A rubber track is driven by a toothed wheel that reaches through its holes. The track is 24 mm thick without its tread and has a hole every 60 mm, each 32 mm along the track and 26 mm across. Its steel cords, which set the pitch, lie 7 mm outside the face that rests on the wheel. At 85 rpm the track should run at about 45 m/min. The wheel is welded to a steel hub with a 55 mm seat, 42 mm long, against a 65 mm collar. Peak torque is 190 N m, with grit between tooth and track. 300 are needed each year.

Speed gives the tooth count: 9 x 60 mm x 85 rpm is 46 m/min. Nine pitches put the cords on a radius of 540 / 2π = 86 mm, so the track must rest at 79 mm. I cut the rim to 78.9 mm.

Grit is what ends this part's life, so I choose 450 HB wear plate, 20 mm thick, and laser-cut it complete with its teeth. A toothed wheel in softer steel would need hardening afterwards. The plate is preheated for the weld to the hub, because steel this hard can crack beside a cold one. The 55.3 mm bore slips over the seat.

The teeth taper to 10 mm at a radius of 95 mm, so they enter and leave the holes freely. Across the track, 3 mm is free on each side. If one tooth took the whole 2.2 kN at its tip, the bending stress at the rim would be about 28 MPa.

The model, in FreeCAD:

```python
"""Track sprocket."""

import FreeCAD as App
import Part
from FreeCAD import Vector

HUB_SEAL = (40, 52)
SHAFT_D = 25
RUN_R = 79
SPROCKET_TEETH, SPROCKET_T, SPROCKET_TIP_R = 9, 20, 95
TOOTH_ROOT, TOOTH_TIP = 22, 10
SPROCKET_HUB_L = 70
SPROCKET_HUB = [(33, 1), (HUB_SEAL[0], 9), (65, 18), (55, SPROCKET_HUB_L - 28)], [(SHAFT_D, SPROCKET_HUB_L)]


def make_track_sprocket():
    root = RUN_R - 4
    z = -SPROCKET_T / 2
    disc = Part.makeCylinder(RUN_R - 0.1, SPROCKET_T, Vector(0, 0, z))
    profile = Part.makePolygon([
        Vector(root, -TOOTH_ROOT / 2, z),
        Vector(SPROCKET_TIP_R, -TOOTH_TIP / 2, z),
        Vector(SPROCKET_TIP_R, TOOTH_TIP / 2, z),
        Vector(root, TOOTH_ROOT / 2, z),
        Vector(root, -TOOTH_ROOT / 2, z),
    ])
    tooth = Part.Face(profile).extrude(Vector(0, 0, SPROCKET_T))
    teeth = [tooth.rotated(Vector(0, 0, 0), Vector(0, 0, 1), i * 360 / SPROCKET_TEETH) for i in range(SPROCKET_TEETH)]
    bore = Part.makeCylinder(SPROCKET_HUB[0][-1][0] / 2 + 0.15, SPROCKET_T + 2, Vector(0, 0, z - 1))
    return disc.multiFuse(teeth).cut(bore).removeSplitter()


result = make_track_sprocket()
Part.show(result)
```
